A glass lifter's body slides sideways along its front axle, pushed by a hydraulic cylinder lying above the axle. This part ties the cylinder's fork to the axle.

- Axle: 49.8 mm across, with a 10.2 mm cross hole, level and square to it, for an M10 bolt.
- Two fork ears are welded to its front and rear faces. Between them, 65 mm above the axle's centre, turns a cylinder eye 63 mm wide.
- Room along the axle: 13.5 mm from the bolt's centre toward the body, 79 mm toward the wheel.
- Sliding takes about 2.5 kN. If the slide jams, the cylinder can push 22.6 kN.
- It must come off the axle for service.
- Splashed from the floor; 150 a year.

The cylinder eye sets the width: 64 mm between the ears leaves it 0.5 mm a side. A piece of 70 x 50 mm S235 flat bar, milled to 64 mm and sawn 72 mm long, gives that width and takes the ears' welds well.

It is bored 50 mm for the axle, which leaves 7 mm of wall at the sides and 11 mm above and below. A 10.2 mm hole runs through both side walls in line with the axle's own. One M10 bolt then fixes the block to the axle; with that bolt, the cylinder's pin and the wheel's hub removed, it slides off. In a jam that bolt sees 22.6 kN / (2 x 78.5 mm²) = 144 MPa in shear.

The bolt sits 12.5 mm from the end toward the body, which stays 1 mm inside the room there. The other 37.5 mm lie toward the wheel, where there are 79. The offset push asks for the 50 mm of length: a jam gives 1.47 kNm, and 6M/(dL²) is about 70 MPa at the bore's edges. A block 25 mm long would see about 280 MPa. That is over the 235 MPa at which S235 yields, so they would bed in and the fork would work loose. Normal sliding gives about 8 MPa.

The ears have to match. They are 8 mm thick and 25 mm wide, and in a jam each carries 11.3 kN, 29 mm above the block's top edge: 11,300 x 29 / (8 x 25² / 6) = 393 MPa, so they would bend. Their designer is asked to widen them to 50 mm at the block, flush with both its ends, which brings this to 98 MPa.

CAD program (build123d, mm):

```python
"""Clevis block. The axle runs along z and the bolt along x; +y is up, and +z points to the wheel."""

from math import acos, atan2, cos, degrees, dist, radians, sin
from build123d import *

def polar(r, angle, about=(0, 0)):
    return about[0] + r * cos(radians(angle)), about[1] + r * sin(radians(angle))


def bearing_of(a, b):
    return degrees(atan2(b[1] - a[1], b[0] - a[0]))


AXLE_D = 50
CLEVIS_T = 50
BOLT_AT = 12.5  # from the end toward the body
CLEVIS_W = 64


def contour(*nodes):
    """A flat outline, anticlockwise, through corners (x, y) and round lobes (x, y, r); a negative r is a hollow."""
    nodes = [(*n, 0)[:3] for n in nodes]
    after = nodes[1:] + nodes[:1]
    normals = [bearing_of(a, b) - degrees(acos((a[2] - b[2]) / dist(a[:2], b[:2]))) for a, b in zip(nodes, after)]
    edges = []
    for a, b, before, normal in zip(nodes, after, normals[-1:] + normals, normals):
        if a[2]:
            sweep = (normal - before) % 360 - 360 * (a[2] < 0)
            edges.append(Edge.make_three_point_arc(*(polar(a[2], before + f * sweep, a) for f in (0, 0.5, 1))))
        edges.append(Edge.make_line(polar(a[2], normal, a), polar(b[2], normal, b)))
    return Face(Wire(edges))


def oblong(x, y, r=0):
    """A rectangle between two x and two y, with round corners."""
    (x0, x1), (y0, y1) = sorted(x), sorted(y)
    return contour((x0 + r, y0 + r, r), (x1 - r, y0 + r, r), (x1 - r, y1 - r, r), (x0 + r, y1 - r, r))


def span(size, middle=0):
    return middle - size / 2, middle + size / 2


def plate(face, z, mode=Mode.ADD, on=Plane.XY):
    """A flat outline raised to a thickness, or between two heights."""
    z0, z1 = z if isinstance(z, tuple) else (0, z)
    extrude(on.offset(z0) * face, z1 - z0, dir=on.z_dir, mode=mode)


def block(x, y, z, r=0, mode=Mode.ADD):
    plate(oblong(x, y, r), z, mode)


def rod(d, start, end, mode=Mode.ADD):
    way = Vector(end) - Vector(start)
    add(Solid.make_cylinder(d / 2, way.length, Plane(start, z_dir=way)), mode=mode)


def bore(d, start, end):
    rod(d, start, end, Mode.SUBTRACT)


def holes(d, *points):
    with Locations(*points):
        Hole(d / 2)


with BuildPart() as p:
    block(span(CLEVIS_W), span(CLEVIS_W + 8), (-BOLT_AT, CLEVIS_T - BOLT_AT))
    holes(AXLE_D, (0, 0))
    bore(10.2, (-CLEVIS_W, 0, 0), (CLEVIS_W, 0, 0))

result = p.part
```
